A dirty-water tank under 18 kPa of suction is closed by a hinged, flat cover of 266 x 142 mm, and something must keep air out between them. Taking the middle of the tank's mouth as datum, the mouth is 230 x 96 mm, a litter basket's lips lie on its rim as far as 57 mm to front and rear and 40 mm to either side, and two M4 holes go right through the cover 60 mm to either side and 60 mm toward the hinge, whose bar begins 74 mm from the middle. Shut, the latch holds the cover 5 mm above the rim; it is opened daily, the water holds detergent and grit, and 300 tanks are built a year.

Closed-cell sponge foam, such as EPDM, cut from 7 mm sheet, suits a flat joint that opens every day; open cells would let air through and soak up the dirty water. The latch squeezes it to 5 mm, a good quarter of its thickness. That evens out a moulded rim that is never quite flat, and a hand can still turn the latch.

The frame is 262 x 140 mm outside and 238 x 118 mm inside, so the band is 11 to 12 mm wide. Its inner edge clears the basket's lips by 2 mm; foam lying on them would leak at the steps. Toward the hinge it ends 4 mm short of the bar.

The cover's two screw holes fall right on the inner edge, where air would pass through the threads. Two round ears, 18 mm across, widen the band there and close them. Once the suction runs, it pulls the cover down with about 18 kPa x 238 x 118 mm = 500 N, and the joint tightens by itself.

CAD program (build123d, mm):

```python
"""Cover seal. Closed-cell sponge, drawn free; the latch squeezes it. Two ears close the holes of the hinge's screws.
The origin lies over the middle of the mouth, on the cover's underside, to which the seal is glued; the hinge lies toward -y."""

import math
from build123d import *

PIPE_Y = 156
LID = (266, 142)
SEAL_FREE = 7
HINGE_Y = 84
HINGE_SCREW_X = 60
Z = Vector(0, 0, 1)
SIDES = (1, -1)
CUT = Mode.SUBTRACT
FOOT = (Align.CENTER, Align.CENTER, Align.MIN)


def seat(at, way, across=None):
    """A place whose z points along way."""
    return Location(Plane(origin=at, x_dir=across, z_dir=way))


def rod(at, way, d, length, mode=Mode.ADD):
    with Locations(seat(at, way)):
        Cylinder(d / 2, length, align=FOOT, mode=mode)


def outline(points, plane=Plane.XY):
    """A closed sketch through (u, v) or (u, v, corner radius)."""
    corners, ends = [Vector(*p[:2]) for p in points], []
    for k, p in enumerate(corners):
        a, b = (corners[k - 1] - p).normalized(), (corners[(k + 1) % len(corners)] - p).normalized()
        r, half = points[k][2] if len(points[k]) > 2 else 0, math.radians(a.get_angle(b)) / 2
        ends.append([p + a * (r / math.tan(half)), p + (a + b).normalized() * (r / math.sin(half) - r), p + b * (r / math.tan(half))] if r else [p])
    with BuildSketch(plane) as shape:
        with BuildLine():
            for before, here in zip(ends[-1:] + ends, ends):
                if (before[-1] - here[0]).length > 1e-6:
                    Line(before[-1], here[0])
                if len(here) > 1:
                    ThreePointArc(*here)
        make_face()
    return shape.sketch


def pad(u0, u1, v0, v1, r, plane=Plane.XY):
    return outline([(u0, v0, r), (u1, v0, r), (u1, v1, r), (u0, v1, r)], plane)


def centred(w, h, r, plane=Plane.XY):
    return pad(-w / 2, w / 2, -h / 2, h / 2, r, plane)


def pairs(spots):
    return [(side * x, *rest) for side in SIDES for x, *rest in spots]


with BuildPart() as seal:
    extrude(centred(LID[0] - 4, LID[1] - 2, 13), amount=-SEAL_FREE)
    extrude(centred(LID[0] - 28, LID[1] - 24, 6), amount=-SEAL_FREE, mode=CUT)
    for x, y in pairs([(HINGE_SCREW_X, HINGE_Y + 12 - PIPE_Y)]):
        rod((x, y, 0), -Z, 18, SEAL_FREE)

result = seal.part
```
